Background: this is the rotating output of a welding robot's wrist, to which tools are fixed. Distances run forward from the front face of its bearing's inner ring.

1. The inner ring has a 55 mm bore and six through holes on a 68 mm circle, starting at 30°. M4 threads lie behind it, 15 mm back.
2. A loose cable bush with a 45 mm collar sits inside the bearing. The collar's front is at −6.2 mm and must be held there.
3. A lip seal for an 80 mm shaft runs at 8–15 mm.
4. Tools need a 50 mm H7 pilot, six M4 threads on a 68 mm circle from 0°, and one 4 mm pin at 34 mm radius. Their face is 20–25 mm forward.
5. A 26 mm torch cable passes through.
6. Loads are 10 N m across the axis and 18 N m peak about it.
7. Zeroing needs a 3 mm gauge hole in the rim at 45°.
8. Make 1,000 a year.

Nearly every surface is round about one axis, so I turn it from tempered 42CrMo4 tube. Steel gives the lip seal a hard surface to run on and holds M4 threads through many tool changes.

The outside is 80 mm all along, to suit the seal, and the tool face lies at 22 mm. Behind it a spigot of just under 55 mm enters the bearing by 6 mm, so its end stops 0.2 mm short of the bush's collar and keeps it in. The bore is 40 mm, opening to the 50 mm pilot over the last 3 mm.

Both screw patterns share the 68 mm circle, turned 30° to each other. The bearing screws' heads are sunk so that the tool sits flat. The pin hole is at 105°, midway between two screws, where about 3 mm of metal remains beside the counterbore.

The gauge hole is at 18.5 mm, clear of the seal's track. At 18 N m each bearing screw holds 18 / (6 × 0.034) = 88 N by friction.

CAD program (CadQuery, mm):

```python
"""Tool flange, built about z, which points forward. The front face of the bearing's inner ring is z = 73."""

import math
import cadquery as cq

FLANGE_DISTANCE = 95
PLAY = 0.04
LEAD_IN = 0.5
PITCH = {4: 0.7}
TAP_DRILL = {4: 3.3}
CLEARANCE = {4: 4.5}
COUNTERBORE = {4: 8}
TOOL_PIN_AT = 105
ZERO_HOLE = (3, 4)  # diameter and depth of the reamed holes for the zeroing gauge
RECESS = 3
CROSS_ROLLER = (55, 84, 116, 58, 73)  # bore, race and outside diameters; from, to
CABLE_BORE, FLANGE_D, FLANGE_PILOT = 40, 80, 50
MOUNT_T = 10

SCREW_D = 4
SCREW_CIRCLE_R = 34
FLANGE_SCREW_SEAT = CROSS_ROLLER[3] + 28
THREAD_DEPTH = 16 - MOUNT_T + math.ceil(1.5 * PITCH[SCREW_D])
DOWEL_D, DOWEL_LENGTH = 4, 12
ZERO_ANGLE, ZERO_LEVEL = 45, 91.5

back = CROSS_ROLLER[4] - 6
spigot_r = (CROSS_ROLLER[0] - PLAY) / 2

# Outside and inside profiles, with a lead-in at both ends
flange = (
    cq.Workplane("XZ")
    .polyline([
        (spigot_r - LEAD_IN, back),
        (spigot_r, back + LEAD_IN),
        (spigot_r, CROSS_ROLLER[4]),
        (FLANGE_D / 2, CROSS_ROLLER[4]),
        (FLANGE_D / 2, FLANGE_DISTANCE - LEAD_IN),
        (FLANGE_D / 2 - LEAD_IN, FLANGE_DISTANCE),
        (FLANGE_PILOT / 2 + LEAD_IN, FLANGE_DISTANCE),
        (FLANGE_PILOT / 2, FLANGE_DISTANCE - LEAD_IN),
        (FLANGE_PILOT / 2, FLANGE_DISTANCE - RECESS),
        (CABLE_BORE / 2, FLANGE_DISTANCE - RECESS),
        (CABLE_BORE / 2, back + LEAD_IN),
        (CABLE_BORE / 2 + LEAD_IN, back),
    ])
    .close()
    .revolve(360, (0, 0, 0), (0, 1, 0))
)

front = cq.Workplane("XY", origin=(0, 0, FLANGE_DISTANCE))

# Clearance holes, counterbored
flange = (
    flange.copyWorkplane(front)
    .polarArray(SCREW_CIRCLE_R, 30, 360, 6)
    .cboreHole(CLEARANCE[SCREW_D], COUNTERBORE[SCREW_D], FLANGE_DISTANCE - FLANGE_SCREW_SEAT)
)

# Tapped holes, with the tap drill going two pitches further
flange = (
    flange.copyWorkplane(front)
    .polarArray(SCREW_CIRCLE_R, 0, 360, 6)
    .cboreHole(TAP_DRILL[SCREW_D], SCREW_D, THREAD_DEPTH, THREAD_DEPTH + 2 * PITCH[SCREW_D])
)

# Reamed blind hole for the tool's dowel
pin_angle = math.radians(TOOL_PIN_AT)
flange = (
    flange.copyWorkplane(front)
    .pushPoints([(SCREW_CIRCLE_R * math.cos(pin_angle), SCREW_CIRCLE_R * math.sin(pin_angle))])
    .hole(DOWEL_D, DOWEL_LENGTH / 2 + 1)
)

# Radial hole for the zeroing gauge
zero_hole = (
    cq.Workplane("YZ", origin=(FLANGE_D / 2, 0, ZERO_LEVEL))
    .circle(ZERO_HOLE[0] / 2)
    .extrude(ZERO_HOLE[1], both=True)
    .rotate((0, 0, 0), (0, 0, 1), ZERO_ANGLE)
)

result = flange.cut(zero_hole)
```
